Four hinges carry the clear sash of a fume hood. You are designing the half that turns on the pin: four per hood, 8,000 a year. Everything is measured from the pin's axis.

The part sits on the outer face of an 8 mm pane. That face is 9.5 mm behind the axis, and the pane has 4.5 mm holes at 12 and 33 mm from it, open to screws from the inside only. The pin is 4 mm thick and fixed in the mating half, which has two 11 mm round knuckles with 16.5 mm between them and 32.5 mm over their outer ends.

At the fold hinges the panes swing through 178° until they lie nearly face to face, 19 mm apart at the hinge. The mating half takes 9 mm of that. The upper hinges carry a 4 kg sash, 20 N each. Expect solvent vapour and 15 to 40 °C.

At 8,000 a year a moulding in PA6-GF30 gives knuckle, plate and screw bosses in one piece. The single knuckle is 16 mm wide, 0.25 mm clear of its neighbours on each side, and its 4.2 mm bore turns freely on the 4 mm pin. The pressure there is low: 20 N / (4 × 16 mm) = 0.3 MPa.

The plate is 9 mm thick. With 9 mm opposite and 19 mm between the folded panes, 1 mm stays free. The plate begins 6 mm from the axis, so the mating knuckles, 5.5 mm in radius, pass it with 0.5 mm to spare.

A solid block of this thickness would sink, so the seating side is cored to walls of about 2 to 3.5 mm round two 9.2 mm bosses. Each boss has a 5 mm hole for a threaded insert. The screws then come from inside the pane, and the outer face stays closed.

CAD program (CadQuery, mm):

```python
"""Hinge tongue. z = 0 is the seating face, on the pane; the pin's axis runs along x, at y = 0 and z = AXIS_UP."""

from math import hypot, radians, sqrt, tan
import cadquery as cq

DRAFT = 1
SHUT_OFF = 4
AXIS_UP = 9.5
HINGE_W = 33
HINGE_L = 40
HINGE_T = 9
BARREL_D = 11
TONGUE_W = 16
HINGE_ROOT = BARREL_D / 2 + 0.5
HINGE_WALL = 2.5
HINGE_NECK = 4
HINGE_BOSS = 9.2
HINGE_SCREWS, INSERT_D, INSERT_L = (12, 33), 5, 6  # screwed from inside
TONGUE_BORE = 4.2
MOUTH_R = 1.5


def knuckle_room(x, width):
    """What lies between a knuckle's ends, which are drafted both ways from the pin."""
    return cq.Workplane("XY", origin=(x, 0, AXIS_UP)).rect(width, HINGE_L).extrude(AXIS_UP, both=True, taper=DRAFT)


def hinge_root(z):
    """The (y, z) of a hinge plate's face toward the pin, along which the mould's parting climbs."""
    return HINGE_ROOT + (HINGE_T - z) * tan(radians(SHUT_OFF)), z


def boss_corner(screw, y):
    """Where the rounding between a screw boss and the hollow's end wall touches the wall (x) and the boss (x, y); y is the rounding's centre."""
    reach = HINGE_BOSS / 2 + MOUTH_R
    x = sqrt(reach**2 - (y - screw) ** 2)
    share = HINGE_BOSS / 2 / hypot(x, y - screw)
    return x, x * share, screw + (y - screw) * share


neck = hinge_root(HINGE_T - HINGE_NECK)
barrel = (
    cq.Workplane("YZ")
    .polyline([(0, neck[1]), neck, hinge_root(0), (HINGE_ROOT + 1.5, 0), hinge_root(HINGE_T), (BARREL_D / 2, AXIS_UP), (0, AXIS_UP)])
    .close()
    .extrude(HINGE_W, both=True)
    .edges(cq.selectors.NearestToPointSelector((0, *neck)))
    .fillet(HINGE_WALL / 2)
    .union(cq.Workplane("YZ").moveTo(0, AXIS_UP).circle(BARREL_D / 2).extrude(HINGE_W, both=True))
    .cut(cq.Workplane("YZ").moveTo(0, AXIS_UP).circle(TONGUE_BORE / 2).extrude(HINGE_W, both=True))
)

side = HINGE_W / 2 - HINGE_WALL - 1
near = HINGE_ROOT + HINGE_WALL
far = HINGE_L - HINGE_WALL - 0.5
near_x, near_bx, near_by = boss_corner(HINGE_SCREWS[0], near + MOUTH_R)
far_x, far_bx, far_by = boss_corner(HINGE_SCREWS[1], far - MOUTH_R)
hollow = (
    cq.Workplane("XY")
    .moveTo(side, near + MOUTH_R)
    .lineTo(side, far - MOUTH_R)
    .tangentArcPoint((side - MOUTH_R, far), relative=False)
    .lineTo(far_x, far)
    .tangentArcPoint((far_bx, far_by), relative=False)
    .threePointArc((0, HINGE_SCREWS[1] - HINGE_BOSS / 2), (-far_bx, far_by))
    .tangentArcPoint((-far_x, far), relative=False)
    .lineTo(-side + MOUTH_R, far)
    .tangentArcPoint((-side, far - MOUTH_R), relative=False)
    .lineTo(-side, near + MOUTH_R)
    .tangentArcPoint((-side + MOUTH_R, near), relative=False)
    .lineTo(-near_x, near)
    .tangentArcPoint((-near_bx, near_by), relative=False)
    .threePointArc((0, HINGE_SCREWS[0] + HINGE_BOSS / 2), (near_bx, near_by))
    .tangentArcPoint((near_x, near), relative=False)
    .lineTo(side - MOUTH_R, near)
    .tangentArcPoint((side, near + MOUTH_R), relative=False)
    .close()
    .extrude(HINGE_T - HINGE_WALL, taper=DRAFT)
    .faces(">Z")
    .edges()
    .fillet(HINGE_WALL / 2)
)

plan = (
    cq.Sketch()
    .segment((-HINGE_W / 2 + 1, HINGE_L - 1.5), (-HINGE_W / 2, BARREL_D / 2))
    .segment((HINGE_W / 2, BARREL_D / 2))
    .segment((HINGE_W / 2 - 1, HINGE_L - 1.5))
    .arc((HINGE_W / 2 - 1, HINGE_L - 1.5), (0, HINGE_L), (-HINGE_W / 2 + 1, HINGE_L - 1.5))
    .assemble()
    .vertices(">Y")
    .fillet(3)
)
pin_side = (
    cq.Workplane("YZ")
    .polyline([(0, -1), hinge_root(-1), hinge_root(HINGE_T + 1), (0, HINGE_T + 1)])
    .close()
    .extrude(HINGE_W, both=True)
)
inserts = cq.Workplane("XY").pushPoints([(0, y) for y in HINGE_SCREWS]).circle(INSERT_D / 2).extrude(INSERT_L + 1)
leaf = (
    cq.Workplane("XY")
    .placeSketch(plan)
    .extrude(HINGE_T, taper=DRAFT)
    .faces(">Z")
    .edges("not <Y")
    .fillet(2)
    .cut(pin_side)
    .cut(hollow)
    .cut(inserts)
    .union(barrel.intersect(knuckle_room(0, TONGUE_W)))
)

result = leaf
```
